A hot-air duct stands inside a painted hood, and its two side walls need lagging. There is room for two layers on each side; you design the one next to the duct.

Datum: hood centre at deck height. The duct's outer wall is at x = 202 and rises to z = 210. There it leans in at 45° to (177, 235). The roof's lagging lies on the duct from z = 235 up, and its edge is at x = 183. The hood's inner face is at x = 226, and its foot, 2 mm thick, covers the deck below the gap. Three M5 nuts stand 2 mm high on the foot, at x = 212 and y = -200, 0 and 200, and their screws, which come up from below at the end, reach 5 mm above it. The hood is 509 mm long inside.

The wall reaches 200 °C, or 240 °C in a fault. The other layer needs half the gap. Fitters push the lagging up from below before the duct goes in, and it should need no glue. 600 a year, as left and right are the same.

Half of the 24 mm gap is 12 mm, a stock thickness of glass-fibre felt, which bears far more than 240 °C.

The mat stands on the hood's foot at z = 2, runs up the wall and bends over the shoulder for 33 mm. Its lower edge gives way round the foot's nuts and screw ends. Measured along the duct's slope, the lower edge of the roof's lagging comes 31 mm from the bend's corner, so the two press together by 2 mm. Felt gives that much, and the joint stays shut. Carrying it round the corner in one piece leaves no joint where the duct's wall meets its slope.

The bend has an inside radius of 12 mm, equal to the thickness, as felt creases in a sharper one. The length is 509 mm, the full inside of the hood.

It is cut flat, as a plain rectangle, on a steel-rule die, and then laid over a form of the shoulder. Duct and outer layer hold it in place.

The model, in OpenSCAD:

```openscad
// Inner insulation.

$fn = 96;

PANEL = 1.5;
FRAME = 2;
HOOD_L = 512;
HOOD_IN = HOOD_L / 2 - PANEL;
WOOL = 12;
WOOL_L = 2 * HOOD_IN;
SHOULDER_WOOL = 33;
LINER_X = 202;
LINER_H = 235;
LINER_SHOULDER = 25;

depth = 0;

knee_x = LINER_X + depth;
knee_z = LINER_H - LINER_SHOULDER + depth * tan(22.5);
outer_x = knee_x + WOOL;
outer_z = knee_z + WOOL * tan(22.5);
end_x = knee_x - (SHOULDER_WOOL + depth) * sin(45);
end_z = knee_z + (SHOULDER_WOOL + depth) * cos(45);

// Points of the arc that rounds a 45 degree bend at corner (x, z), from the wall up
function bend(x, z, r) = let (steps = ceil($fn / 8)) [
    for (i = [0 : steps])
        let (a = 45 * i / steps)
        [x - r + r * cos(a), z - r * tan(22.5) + r * sin(a)]
];

module mat() {
    knee = bend(knee_x, knee_z, WOOL + depth);

    rotate([90, 0, 0])
        linear_extrude(WOOL_L, center = true)
            polygon(concat(
                [[knee_x, FRAME], [outer_x, FRAME]],
                bend(outer_x, outer_z, 2 * WOOL + depth),
                [
                    [end_x + WOOL * cos(45), end_z + WOOL * sin(45)],
                    [end_x, end_z]
                ],
                [for (i = [len(knee) - 1 : -1 : 0]) knee[i]]
            ));
}

mat();
```
